A loose conduit with hoses and cables bows over the front of a robot's elbow and must not rub on the castings or covers. Provide something smooth for it to lean on.

Datum: the arm's centre line, seen from behind. The parts to be guarded reach from 324 mm on the right to 210 mm on the left. Two machined pads face forward at the same height, 62 mm to the right and 112 mm to the left, each with an M6 thread 12 mm deep. There is free space in front of them.

People will grab it: allow for 300 N at either end. It moves with the arm, so keep it light. 400 a year.

A round tube across the front gives the conduit no edge to catch on. It is 614 mm long, from 352 on the right to 262 on the left, so it overhangs the guarded parts at both ends. Plastic plugs with rounded rims cover the sawn ends, where people grab it.

The worst case is the right end, 290 mm beyond its pad. There 300 N makes 87 N m. A 6061-T6 tube of 30 × 3 mm, weakened by the screw hole, sees about 96 MPa, well below yield. The end gives about 2.4 mm, with the bending between the pads.

The tube is sawn to length, drilled in a jig and painted. Its two cross holes are 9 mm, larger than an M6 screw needs, to take steel sleeves. The screws then clamp through the sleeves and can't crush the tube. Socket heads on washers would stand 7.6 mm out of its front and could catch the conduit, so the screws must be M6 × 40 with domed, flanged heads, 3.3 mm high.

The model, in FreeCAD:

```python
"""Guard rail."""

import FreeCAD as App
import Part
from FreeCAD import Vector

X = Vector(1, 0, 0)

RAIL_D = 30
RAIL_WALL = 3
RAIL_ENDS = (-352, 262)
RAIL_POSTS = (-62, 112)
RAIL_SLEEVE = 9  # the screws clamp through steel sleeves


def make_guard_rail():
    """Keeps the conduit off the elbow. The tube lies along z, which points left from the arm's centre line; x points forward."""
    base = Vector(0, 0, RAIL_ENDS[0])
    length = RAIL_ENDS[1] - RAIL_ENDS[0]
    outside = Part.makeCylinder(RAIL_D / 2, length, base)
    bore = Part.makeCylinder(RAIL_D / 2 - RAIL_WALL, length, base)
    tube = outside.cut(bore)
    holes = [
        Part.makeCylinder(RAIL_SLEEVE / 2, RAIL_D + 2, Vector(-RAIL_D / 2 - 1, 0, z), X)
        for z in RAIL_POSTS
    ]
    return tube.cut(holes)


result = make_guard_rail()
Part.show(result)
```
